Design the last plate of the tail frame, which carries the thruster. Datum: the hull's axis and the plate's aft face.

Four M6 tie rods end here, on a 150 mm circle at 45° to the vertical; 12 mm spacer tubes round them press on the front face. The thruster's 92 mm flange bolts to the aft face with four M4 screws on an 82 mm circle, at top, bottom and sides. From that flange a 20 mm cable plug and a 20 mm anode point forward, centred 18.4 and 21.2 mm from the axis. The thruster weighs about 2 kg, pushes with up to 20 N and twists with 0.9 N m. The tail's skin tapers round the plate; stay inside 166 mm diameter. Water must drain past. Two a year, in the sea.

The loads are small, but the rods stay tight for years, so their threads belong in metal. In 6061 the M6 threads use the plate's full 8 mm, and no nuts are needed behind, where the skin closes in. The spacers push exactly where the rods pull, so the clamping doesn't bend the plate.

A disc of 163 mm fits the room. The anode reaches 31.2 mm from the axis, which sets the central window at 64 mm. From its edge to the thruster's 4.5 mm holes 6.7 mm remains.

Four 22 mm holes on a 128 mm circle let water through. They start 53 mm from the axis, outside the thruster's flange, and sit between the rods. Everything is cut from plate in the flat, then hard-anodised, except for the thruster's seat, which stays bare so that the thruster's anode protects the plate too.

The model, in build123d:

```python
"""Stern plate."""

from functools import cache
from math import cos, radians, sin
from build123d import *

CLEAR = {2: 2.4, 2.5: 2.9, 3: 3.4, 4: 4.5, 5: 5.5, 6: 6.6, 8: 9}  # ISO 273 medium


def clock(r, angle):
    return r * sin(radians(angle)), r * cos(radians(angle))


def circle_of(d, count, first=0):
    return [clock(d / 2, first + 360 * k / count) for k in range(count)]


STERN_PLATE_T = 8
STERN_PLATE_D = 163
TAIL_TIES = circle_of(150, 4, 45)
STERN_WINDOW, STERN_FLOODS, STERN_FLOOD_D = 64, circle_of(128, 4), 22
THRUSTER_SCREWS = circle_of(82, 4)


def round_windows(windows):
    for middle, d in windows:
        with Locations(middle):
            Circle(d / 2, mode=Mode.SUBTRACT)


def holes(points, d):
    round_windows([(p, d) for p in points])


@cache
def make_stern_plate():
    with BuildPart() as plate:
        with BuildSketch():
            Circle(STERN_PLATE_D / 2)
            holes([(0, 0)], STERN_WINDOW)
            holes(STERN_FLOODS, STERN_FLOOD_D)
            holes(TAIL_TIES, 6)
            holes(THRUSTER_SCREWS, CLEAR[4])
        extrude(amount=STERN_PLATE_T)
    return plate.part


result = make_stern_plate()
```
